Inside a conveyor stop switch, two microswitches are stacked on a pair of M4 screws 25.4 mm apart, and a shield on each side of the stack must keep wires and fingers on that side off their 480 V screw terminals. From the midpoint between the screws, each switch body spans 49 mm in width and from 12 mm above to 7 mm below, with terminals reaching 11.5 mm below over a width of 45 mm; a turning cam comes within 17.5 mm above, and the installer's wires leave downward. The shields are clamped by the same screws, carry no other load, and 4,000 are used a year.

A flat sheet does the job, since the screws already clamp the stack from end to end. It is polycarbonate of flame class V0, an insulator, 0.5 mm thick so that it adds little to the stack.

The outline is 56 × 28 mm. Its top edge is level with the switch bodies at 12 mm, which keeps it 5.5 mm from the cam. Its lower edge reaches 16 mm below the screws, 4.5 mm past the terminals, and the sides overlap the terminal row by 5.5 mm. The two lower corners are cut off by 4 mm, where wires pass.

Two 4.5 mm holes fit the M4 screws. The part is symmetrical left to right, so the same piece serves both sides of the stack. Sheet this thin cuts cleanly on a steel-rule die, outline and holes in one stroke.

The model, in FreeCAD:

```python
"""Terminal shield."""

import FreeCAD as App
import Part
from FreeCAD import Vector

SWITCH_Y = (-7, 12)
SWITCH_PITCH = 25.4
SWITCH_SCREWS = [(side * SWITCH_PITCH / 2, 0) for side in (-1, 1)]
SHIELD = (56, 28)
SHIELD_T = 0.5
M4_HOLE = 4.5
CHAMFER = 4

x = SHIELD[0] / 2
top = SWITCH_Y[1]
bottom = top - SHIELD[1]

outline = Part.makePolygon([
    Vector(-x, top, 0),
    Vector(-x, bottom + CHAMFER, 0),
    Vector(-x + CHAMFER, bottom, 0),
    Vector(x - CHAMFER, bottom, 0),
    Vector(x, bottom + CHAMFER, 0),
    Vector(x, top, 0),
    Vector(-x, top, 0),
])
result = Part.Face(outline).extrude(Vector(0, 0, SHIELD_T))

for sx, sy in SWITCH_SCREWS:
    result = result.cut(Part.makeCylinder(M4_HOLE / 2, SHIELD_T, Vector(sx, sy, 0)))

Part.show(result)
```
